Lower hull half of a six-rotor toy; 100,000 a year. Datum: floor, craft centre, +x tail; arms every 60° from -90°; mm.

- Upper half: 0.9 rim at z 15.8, 22.5 out between arms, 54 at tips; half widths 7.9, 5.6, 4.8, 5.3, 6.2, 5.4, 3 at 23, 28, 33, 38, 44, 49.5, 52.9. 1.4 x 4 screws 26 along, 1.8 right.
- Motors: cans 6 across, 45 out, ends z 7.7, 1 W heat; propellers pressed on. Two 0.8 leads from each can's end dip to z 5.3, rise 40 out and run inward, 2 left of the arm's middle at 26.
- Feet: 44.5 out, shoulder 5 at z 3.1, stem 2.4, grip 1.5.
- Battery box: rim 30.3 x 23.5, z 10.2; screws ±(2.6, 14.1); side notches x ±8.2, 2.3 wide; tail notch y 5.6, 3.8 wide, leads' tops z 8.8.
- Cell: 27 x 20, top z 11.6.
- Board: sockets to z 12.7; tail socket 5.9 wide; nose lever 2 wide, travel 2, underside z 13.7; lamps 17 out, ±60°, ±120°.

This half takes the landings and lets the lamps show, so I mould it in white PP, 0.75 mm thick with a 0.8 mm floor.

The belly lies at z 10.2, and the arms drop into pods that reach the feet. In each pod, ribs form a ledge 0.2 mm under the can, which takes the push of fitting a propeller. Four slots, 1.9 mm wide and open downward, let air at the can and need no slides.

A closed 0.8 mm roof separates cell and board; its top at z 12.4 passes 0.3 mm under the sockets. Five tongues locate the battery box with 0.15 mm play a side, and the tail one keeps the leads down. Tabs 0.8 mm high locate the upper rim from inside. Each hull screw sits in a well with a 1.1 mm floor, which leaves 2.9 mm of thread for the upper half.

CAD program (build123d, mm):

```python
"""Lower shell."""

import collections
import functools
import math
from build123d import *

ARMS = 6
FIRST_ARM = -90
ARM_ANGLES = [FIRST_ARM + k * 360 / ARMS for k in range(ARMS)]
MOTOR_R = 45
WALL = 0.9
DRAFT = 1
SHUT_DRAFT = 3  # in the ports, where the mould's halves shut on each other
SEAM_Z = 15.8
VALLEY_R = 22.5  # where two arms meet
TIP_R = 54
ARM_OUTLINE = [(23, 7.9), (28, 5.6), (33, 4.8), (38, 5.3), (44, 6.2), (49.5, 5.4), (52.9, 3)]  # along the arm, half width
RIBS = 25
RIB_ENDS = [0, 16, 26.5, 33, 38, 42, 44, 45, 45.6]  # where the ribs meet the arm's middle, in even steps from valley to tip
BORE_DRAFT = 0.7
OVERHANG = 0.3
HULL_WALL, HULL_FLOOR = 0.75, 0.8
BELLY_Z = 10.2
BELLY_R = 27.5
KNEE_R = 38.8
POD_R = 41.6  # the pod's flat sole begins here
POD_Z = 3.3
LOWER_SHOULDER = [3.6, 3.3, 2.8, 2.5, 2.5, 2.7, 3, 3.9, 4.6]
LOWER_ROOM_SHOULDER = [3.05, 2.8, 2.35, 2.05, 2.15, 2.4, 2.7, 3.55, 4.2]
LOWER_FLANK = [(0, 0), (0.03, 0.32), (0.52, 0.88), (0.68, 1), (1, 1)]
TAB_RIBS = [3, RIBS - 1]  # the ribs of the skin at which tabs stand
TAB_W, TAB_T, TAB_H, TAB_PLAY = 1.6, 1, 0.8, 0.2
SLOT_W = 1.9
SLOT_TOP_Z = 12.2
SLOTS = [(48.3, 1.6, 45), (43.9, 2.4, 92)]  # inner end along and across the arm, and direction
LEDGE_ANGLES = [-135, 0, 135]  # ribs under and round the motor
LEDGE_GUIDE, LEDGE_PLAY = 1.3, 0.2
LAMP_R = 17
LAMP_HOLE_D = 1.8
BOX_L = 29.2  # at the floor
BOX_W = 22.4
BOX_Z = 2.5
BOX_DRAFT = 4
WINDOW_X = 8.2
WINDOW_W, WINDOW_TOP_Z = 2, 7.5
TONGUE_PLAY = 0.15
EAR_AT = [(-2.6, -14.1), (2.6, 14.1)]
EAR_T = 1.2
CELL_L, CELL_W, CELL_T = 27, 20, 7  # size 702025: a pouch 25 long, and 2 for its folded protection board
CELL_LEAD_D, CELL_LEAD_Y = 1.4, 5.6  # AWG 22
PAD_T = 2
PAD_SQUEEZE = 0.7  # it still presses on a cell of 6.7, and gives way to one that has swollen to 7.7
FLOOR_Z = BOX_Z + HULL_FLOOR
CELL_Z = FLOOR_Z + PAD_T - PAD_SQUEEZE
CELL_LEAD_Z = CELL_Z + CELL_T / 2
ROOF_Z = CELL_Z + CELL_T
BAY_L, BAY_W = CELL_L + 1.4, CELL_W + 1.4
FOOT_R = 44.5
FOOT_D = 5
FOOT_H = 3.1
FOOT_STEM_D = 2.4
FOOT_BEAD_D = 3
FOOT_GRIP = 1.5
SCREW_D, SCREW_L = 1.4, 4
PILOT_D = 1.1
CLEAR_D = 1.6
BOSS_D = 3
SHELL_SCREW = (26, -1.8)  # along and across the arm, out of the leads' way
WELL_D = 3.1
WELL_FLOOR = 1.1
MOTOR_D, MOTOR_L = 6, 15
MOTOR_Z = 22.7  # the can's front face
BOARD_Z = 16.3
SCREW_POSTS, PEG_POSTS = [120, 300], [60, 240]
Jack = collections.namedtuple("Jack", "width depth height pitch back hole wall mouth length")
POWER_JACK = Jack(5.9, 7.6, 3.6, 2, 6.25, 1.1, 0.55, 4.6, 9.6)  # BT2.0: 1 mm pins at 2 mm; the housing's sizes are estimated
PORT_PLAY = 0.3  # round that header
SWITCH_W = 3.7
LEVER_L = 2
LEVER_W = 1.5
LEVER_TRAVEL = 2
LEVER_Z = BOARD_Z - SWITCH_W / 2
ON_BASE = (Align.CENTER, Align.CENTER, Align.MIN)


def polar(r, angle, z=0):
    return (r * math.cos(math.radians(angle)), r * math.sin(math.radians(angle)), z)


def slope(degrees):
    return math.tan(math.radians(degrees))


def pin(d, z0, z1, draft=DRAFT):
    """A round pin or boss, d across at z0, that narrows toward z1."""
    with BuildPart() as cone:
        with BuildSketch(Plane.XZ):
            Polygon((0, z0), (d / 2, z0), (d / 2 - abs(z1 - z0) * slope(draft), z1), (0, z1), align=None)
        revolve()
    return cone.part


def keel(r):
    """Height of the lower shell's underside: level, then arching down to the pod's sole."""
    drop = (BELLY_Z - POD_Z) / (POD_R - BELLY_R)
    if r < KNEE_R:
        return BELLY_Z - drop * max(r - BELLY_R, 0) ** 2 / (KNEE_R - BELLY_R)
    return POD_Z + drop * max(POD_R - r, 0) ** 2 / (POD_R - KNEE_R)


def blend(values, t):
    """A smooth run through evenly spaced values, for t from 0 to 1."""
    v = [2 * values[0] - values[1], *values, 2 * values[-1] - values[-2]]
    k = min(int(t * (len(values) - 1)), len(values) - 2)
    s = t * (len(values) - 1) - k
    a, b, c, d = v[k:k + 4]
    return b + s * (c - a + s * (2 * a - 5 * b + 4 * c - d + s * (3 * (b - c) + d - a))) / 2


def bezier(points, t):
    n = len(points) - 1
    return [sum(math.comb(n, k) * t ** k * (1 - t) ** (n - k) * p[i] for k, p in enumerate(points)) for i in (0, 1)]


def rim_points(inset):
    """The seam's outline from valley to tip, moved inward."""
    half = 180 / ARMS
    line = Edge.make_spline([polar(VALLEY_R, half), *ARM_OUTLINE, (TIP_R, 0)], [polar(1, half - 90), (0, -1, 0)], scale=False)
    steps = [k / (RIBS - 1) for k in range(RIBS)]
    return [line.position_at(t) + line.tangent_at(t).cross(Vector(0, 0, 1)) * inset for t in steps]


def in_plane(item, plane):
    points = [item.center(), *(v.center() for v in item.vertices())]
    return all(abs((p - plane.origin).dot(plane.z_dir)) < 1e-3 for p in points)


def valley_planes():
    return [Plane((0, 0, 0), z_dir=polar(1, side * (90 + 180 / ARMS))) for side in (1, -1)]


def all_round(arm):
    """Six such arms as one solid."""
    faces = [f for f in arm.faces() if not any(in_plane(f, plane) for plane in valley_planes())]
    return Solid(Shell([f.rotate(Axis.Z, a) for a in ARM_ANGLES for f in faces])).fix().clean()


def skin(height, shoulders, flank, base_z, inset=0, wall=0):
    """One arm along +x, from its outline at base_z to the surface height(r); with wall, the room inside it."""
    side = math.copysign(1, height(0) - base_z)

    def top(r):
        return height(r) - side * wall * math.hypot(1, height(r + 0.5) - height(abs(r - 0.5)))

    ribs = []
    for k, (rim, inner) in enumerate(zip(rim_points(inset), rim_points(inset + 1))):
        t = k / (RIBS - 1)
        way = Vector(blend(RIB_ENDS, t), 0) - rim
        run, way = way.length, way.normalized()
        width = blend(shoulders, t) / way.dot(inner - rim)

        def spot(d, rise):
            p = rim + way * d
            return Vector(p.X, p.Y, base_z + (top(p.length) - base_z) * rise)

        curves = [[spot(width * d, rise) for d, rise in (bezier(flank, i / 8) for i in range(9))],
                  [spot(width + (run - width) * i / 5, 1) for i in range(6)]]
        ribs.append(Wire([Edge.make_spline(c, parameters=list(range(len(c)))) for c in curves]))
    half = Shell.make_loft(ribs).faces()
    faces = [*half, *(f.mirror(Plane.XZ) for f in half)]
    hub, valley = Vector(0, 0, base_z), rim_points(inset)[0] + Vector(0, 0, base_z)
    spoke = Edge.make_line(hub, valley)
    edges = [*(e for f in faces for e in f.edges()), spoke, spoke.mirror(Plane.XZ), Edge.make_line(hub, (0, 0, top(0)))]
    flats = [Face(Wire([e for e in edges if in_plane(e, plane)])) for plane in (Plane.XY.offset(base_z), *valley_planes())]
    return Solid(Shell([*faces, *flats])).fix()


def tab_places(z):
    """Where tabs stand on one arm's rim, with x pointing inward."""
    rim, inner = rim_points(WALL + TAB_PLAY), rim_points(WALL + TAB_PLAY + 1)
    spots = [(rim[k], inner[k] - rim[k], side) for k in TAB_RIBS for side in (1, -1) if side > 0 or k < RIBS - 1]
    return [Location((p.X, side * p.Y, z), side * math.degrees(math.atan2(n.Y, n.X))) for p, n, side in spots]


def tabs():
    # They stand above the lower shell's rim and locate the upper shell from inside
    with BuildPart() as tab:
        with BuildSketch():
            RectangleRounded(TAB_T, TAB_W, 0.45, align=(Align.MIN, Align.CENTER))
        extrude(amount=TAB_H)
        fillet(tab.edges().group_by(Axis.Z)[-1], 0.35)
    with BuildPart() as all_tabs:
        with Locations(*tab_places(SEAM_Z)):
            add(tab.part)
    return all_tabs.part


def pilot(mouth_z, end_z):
    """Pilot hole for a thread-forming screw, with its lead-in."""
    way = math.copysign(1, end_z - mouth_z)
    with BuildPart() as hole:
        with BuildSketch(Plane.XZ):
            Polygon((0, mouth_z), (SCREW_D / 2 + 0.05, mouth_z), (PILOT_D / 2 + 0.02, mouth_z + way * 0.3),
                    (PILOT_D / 2 + 0.02 - abs(end_z - mouth_z) * slope(BORE_DRAFT), end_z), (0, end_z), align=None)
        revolve()
    return hole.part


@functools.cache
def lower_arm_outside():
    with BuildPart() as outside:
        add(skin(keel, LOWER_SHOULDER, LOWER_FLANK, SEAM_Z, inset=OVERHANG))
        with Locations((FOOT_R, 0)):
            add(pin(FOOT_D + 0.3, POD_Z + 0.6, FOOT_H, 5))
    return outside.part


@functools.cache
def lower_arm_room():
    # What is hollow in one arm of the lower shell, round ledges, screw well and the foot's seat
    ledge_z, can_r = MOTOR_Z - MOTOR_L - LEDGE_PLAY, MOTOR_D / 2 + LEDGE_PLAY
    with BuildPart() as ledges:
        with BuildSketch(Plane.XY.offset(ledge_z + LEDGE_GUIDE)):
            with Locations(*[Location(polar(2.3, a), a) for a in LEDGE_ANGLES]):
                RectangleRounded(6.5, HULL_WALL, 0.3, align=(Align.MIN, Align.CENTER))
        extrude(amount=POD_Z - ledge_z - LEDGE_GUIDE, taper=-0.7)
        with BuildSketch(Plane.XZ):
            Polygon((0, ledge_z), (can_r, ledge_z), (can_r + 0.03, ledge_z + 0.8), (can_r + 0.35, ledge_z + LEDGE_GUIDE), (0, ledge_z + LEDGE_GUIDE), align=None)
        revolve(mode=Mode.SUBTRACT)
    with BuildPart() as buttress:  # under each tab
        with BuildSketch():
            with Locations((TAB_T + 0.05, 0)):
                RectangleRounded(TAB_T + 1, TAB_W + 0.1, 0.5, align=(Align.MAX, Align.CENTER))
        extrude(amount=POD_Z - SEAM_Z, taper=-DRAFT)
    with BuildPart() as fittings:
        with Locations((MOTOR_R, 0)):
            add(ledges.part)
        with Locations(*tab_places(SEAM_Z)):
            add(buttress.part)
        with Locations((FOOT_R, 0)):
            add(pin(FOOT_BEAD_D + 1.3, POD_Z, FOOT_H + FOOT_GRIP))
        with Locations(SHELL_SCREW):
            add(pin(WELL_D + 2 * HULL_WALL + 0.2, BELLY_Z, SEAM_Z))
    with BuildPart() as room:
        add(skin(keel, LOWER_ROOM_SHOULDER, LOWER_FLANK, SEAM_Z + 0.2, inset=OVERHANG + HULL_WALL, wall=HULL_FLOOR))
        add(fittings.part, mode=Mode.SUBTRACT)
    return room.part


@functools.cache
def lower_arm_openings():
    """Four slots in the pod, the hole for the foot and the screw's well, all open downward."""
    with BuildPart() as slot:
        with BuildSketch(Plane.YZ) as section:
            flare = (SLOT_TOP_Z - BOX_Z + 1) * slope(0.6)
            Polygon((-SLOT_W / 2 - flare, BOX_Z - 1), (SLOT_W / 2 + flare, BOX_Z - 1), (SLOT_W / 2, SLOT_TOP_Z), (-SLOT_W / 2, SLOT_TOP_Z), align=None)
            fillet(section.vertices().group_by(Axis.Y)[-1], SLOT_W / 2 - 0.1)
        extrude(amount=6)
        split(bisect_by=Plane((0, 0, BOX_Z - 0.5), z_dir=(1, 0, -slope(5.5))))
    with BuildPart() as openings:
        with Locations(*[Location((u, s * v, 0), s * a) for u, v, a in SLOTS for s in (1, -1)]):
            add(slot.part)
        with Locations((FOOT_R, 0, BOX_Z - 1)):
            Cylinder(FOOT_STEM_D / 2, FOOT_H + FOOT_GRIP + 1 - BOX_Z, align=ON_BASE)
        with Locations(SHELL_SCREW):
            add(pin(WELL_D + 0.1, BELLY_Z - 1, SEAM_Z - WELL_FLOOR, 0.6))
            add(pin(CLEAR_D, SEAM_Z - WELL_FLOOR, SEAM_Z, 0))
    return openings.part


def box_body(top_z):
    """The battery box from outside, without its ears."""
    with BuildPart() as body:
        with BuildSketch(Plane.XY.offset(BOX_Z)):
            RectangleRounded(BOX_L, BOX_W, HULL_WALL + 0.3)
        extrude(amount=top_z - BOX_Z, taper=-BOX_DRAFT)
        fillet(body.edges().group_by(Axis.Z)[0], 0.7)
    return body.part


def box_notches(window_z, lead_z, play=0):
    """Four notches in the box's sides and one for the leads in its tail, from those heights up to the rim."""
    lead_w, top_z = POWER_JACK.pitch + CELL_LEAD_D + 0.4, BELLY_Z + HULL_FLOOR
    with BuildPart() as notches:
        with BuildSketch(Plane.XY.offset(top_z)):
            with GridLocations(2 * WINDOW_X, BOX_W, 2, 2):
                Rectangle(WINDOW_W + 0.3 - 2 * play, 4)
        extrude(amount=window_z - top_z, taper=2)
        with BuildSketch(Plane.XY.offset(top_z)):
            with Locations((BOX_L / 2, CELL_LEAD_Y)):
                Rectangle(4, lead_w - 2 * play)
        extrude(amount=lead_z - top_z, taper=2)
    return notches.part


def tongues():
    """They hang from the belly into the box's notches and locate it. Four end at the windows' tops; the fifth keeps the cell's leads down in their slots."""
    with BuildPart() as hanging:
        add(box_notches(WINDOW_TOP_Z, CELL_LEAD_Z + CELL_LEAD_D / 2, TONGUE_PLAY))
        add(box_body(BELLY_Z + HULL_FLOOR / 4), mode=Mode.INTERSECT)
    return hanging.part


def belly_fittings():
    # Inside the belly: the closed roof over the cell, and two bosses for the box's screws
    root_z, top_z = BELLY_Z + HULL_FLOOR / 2, ROOF_Z + HULL_FLOOR
    with BuildPart() as fittings:
        with BuildSketch(Plane.XY.offset(top_z)):
            RectangleRounded(BAY_L + 2 * HULL_WALL, BAY_W + 2 * HULL_WALL, HULL_WALL + 0.4)
        extrude(amount=root_z - top_z, taper=-DRAFT)
        with Locations(*EAR_AT):
            add(pin(BOSS_D + 0.1, root_z, BELLY_Z + SCREW_L + 0.4))
    return fittings.part


def belly_openings():
    # The cell's bay, the pilots of the box's screws and holes under the lamps, all open downward
    lamp = pin(LAMP_HOLE_D, BELLY_Z - 1, BELLY_Z + HULL_FLOOR + 0.5)
    with BuildPart() as openings:
        with BuildSketch(Plane.XY.offset(ROOF_Z)):
            RectangleRounded(BAY_L, BAY_W, 0.4)
        extrude(amount=WINDOW_TOP_Z - 1 - ROOF_Z, taper=-DRAFT)
        with Locations(*EAR_AT):
            add(pilot(BELLY_Z - 0.05, BELLY_Z + SCREW_L - EAR_T + 0.6))
        with Locations(*[polar(LAMP_R, a) for a in SCREW_POSTS + PEG_POSTS]):
            add(lamp)
    return openings.part


def ports():
    # Notches in the lower shell's rim for the battery's socket and the switch's lever
    socket = (VALLEY_R - 1, POWER_JACK.width, BOARD_Z - POWER_JACK.height)
    lever = (1 - VALLEY_R, LEVER_L + LEVER_TRAVEL + 0.4, LEVER_Z - LEVER_W / 2)
    with BuildPart() as notches:
        for x, width, z in (socket, lever):
            with BuildSketch(Plane.XY.offset(z - PORT_PLAY)):
                with Locations((x, 0)):
                    Rectangle(6, width + 2 * PORT_PLAY)
            extrude(amount=SEAM_Z + 0.2 - z + PORT_PLAY, taper=-SHUT_DRAFT)
    return notches.part


with BuildPart() as arm:
    add(lower_arm_outside())
    add(lower_arm_room(), mode=Mode.SUBTRACT)
    add(lower_arm_openings(), mode=Mode.SUBTRACT)
    add(tabs())
with BuildPart() as shell:
    add(all_round(arm.part))
    add(belly_fittings() + tongues())
    add(belly_openings() + ports(), mode=Mode.SUBTRACT)

result = shell.part
```
